Closing the open outer side of the right wheel's gearbox on a robot vacuum, this part keeps hair out and holds the outer ends of two gear pins. Positions are rearward and up from the wheel axle, and depths are from the gearbox's rim. The rim follows a band round circles of 17.8 mm radius at (0, 0) and (-18.3, -1.1), 14 mm at (-47, 20) and 5.5 mm at (-60, -3). The 2 mm pins stand 0.95 mm proud at (-35.1, 6.1) and (-18.3, -1.1); their gears end 6 mm and 0.5 mm below the rim. When the wheel stalls, the second pin pushes sideways on this part with 34 N. Bosses for 2.2 mm screws are at (-19, 20), (-55.5, 7) and (18, 5). The yearly quantity is 60,000.

Without support at this end, the gear pins would lean under load and the teeth would part. The cover is therefore a bearing plate as well as a lid: a flat ABS moulding, 1.6 mm thick, that follows the gearbox's rim, with a round ear for the screw that lies outside the band.

Each pin enters a blind 2.04 mm hole that leaves 0.55 mm of skin, so no dirt gets in along it. A 5 mm post surrounds each hole and stops 0.2 mm short of its gear, which sets the end play. The first gear lies deep, so its post is 5.8 mm long; the second post is only 0.3 mm.

The second pin bears on about 1.25 mm of hole. At 34 N that is 34 / (2 × 1.25) = 14 MPa, which ABS stands for the short time of a stall. Three plain 2.5 mm holes take the screws.

The part in FreeCAD (millimetres):

```python
"""Right arm cover. The origin lies 35 mm below the wheel axle, with x rearward and y up; the gearbox's rim is at z = -15.6, and outward is -z."""

import math
import FreeCAD as App
import Part
from FreeCAD import Vector

THIN = 1.6
DRAFT = 0.6
SMALL_CLEAR = 2.5
MODULE = 0.6
Z_PINION = 12
Z_WHEEL = 49
WHEEL_FACE, PINION_FACE, AXLE_FACE, GEAR_GAP = 3, 4.5, 6, 0.5
STAGE = MODULE * (Z_PINION + Z_WHEEL) / 2
GEAR_PIN, PIN_FLOOR, GEAR_ROOM = 2, 0.55, 17.8
ARM_DEPTH = 15.6
WHEEL_D = 70
AXLE = (0, WHEEL_D / 2)
PIVOT, WHEEL_MOTOR = (-60, 32), (-47, 55)
ARM_SCREWS = [(-19, 55), (-55.5, 42), (18, 40)]


def polar(r, angle, centre=(0, 0)):
    return centre[0] + r * math.cos(math.radians(angle)), centre[1] + r * math.sin(math.radians(angle))


def bearing_to(a, b):
    return math.degrees(math.atan2(b[1] - a[1], b[0] - a[0]))


def discs(points, d, z0, z1):
    return [Part.makeCylinder(d / 2, z1 - z0, Vector(x, y, z0)) for x, y in points]


def disc(d, at, z0, z1):
    return discs([at], d, z0, z1)[0]


def wrap(circles, grow=0):
    """The outline of a band round circles (centre, radius), which are listed anticlockwise."""
    ring = [(c, r + grow) for c, r in circles]
    pairs = list(zip(ring, ring[1:] + ring[:1]))
    normals = [bearing_to(a, b) - math.degrees(math.acos((ra - rb) / math.dist(a, b))) for (a, ra), (b, rb) in pairs]
    edges = []
    for k, ((a, ra), (b, rb)) in enumerate(pairs):
        sweep = (normals[k] - normals[k - 1]) % 360
        arc = [Vector(*polar(ra, normals[k - 1] + sweep * t, a), 0) for t in (0, 0.5, 1)]
        edges.append(Part.Arc(*arc).toShape())
        edges.append(Part.LineSegment(arc[2], Vector(*polar(rb, normals[k], b), 0)).toShape())
    return Part.Face(Part.Wire(edges))


def pad(d, centre, z0, z1, draft=DRAFT):
    """A round boss from z0 to z1; with draft it narrows toward z1."""
    height = abs(z1 - z0)
    end_radius = d / 2 - height * math.tan(math.radians(draft))
    return Part.makeCone(d / 2, end_radius, height, Vector(*centre, z0), Vector(0, 0, 1 if z1 > z0 else -1))


ARM_LINE = bearing_to(AXLE, WHEEL_MOTOR)
ARM_SECOND = polar(STAGE, ARM_LINE + math.degrees(math.acos((math.dist(AXLE, WHEEL_MOTOR) - STAGE) / (2 * STAGE))), AXLE)
ARM_FIRST = polar(STAGE, ARM_LINE, ARM_SECOND)
ARM_OUTLINE = [(AXLE, GEAR_ROOM), (WHEEL_MOTOR, 14), (PIVOT, 5.5), (ARM_SECOND, GEAR_ROOM)]
PLANES = [THIN + GEAR_GAP + k * (WHEEL_FACE + GEAR_GAP) for k in range(3)]  # where the three wheels of a train begin
CLUSTER = WHEEL_FACE + PINION_FACE


def make_left_arm_cover():
    top = ARM_DEPTH + THIN
    cover = wrap(ARM_OUTLINE, -0.1).extrude(Vector(0, 0, THIN)).translated(Vector(0, 0, ARM_DEPTH))
    cover = cover.fuse(disc(5.6, ARM_SCREWS[2], ARM_DEPTH, top)).removeSplitter()
    for centre, end in ((ARM_FIRST, PLANES[0] + CLUSTER), (ARM_SECOND, PLANES[2] + AXLE_FACE)):
        cover = cover.fuse(pad(5, centre, ARM_DEPTH, end + 0.2))
    for hole in discs([ARM_FIRST, ARM_SECOND], GEAR_PIN + 0.04, 0, top - PIN_FLOOR):
        cover = cover.cut(hole)
    for hole in discs(ARM_SCREWS, SMALL_CLEAR, ARM_DEPTH, top):
        cover = cover.cut(hole)
    return cover.removeSplitter()


part = make_left_arm_cover()

result = part.mirror(Vector(0, 0, 0), Vector(0, 0, 1))
Part.show(result)
```
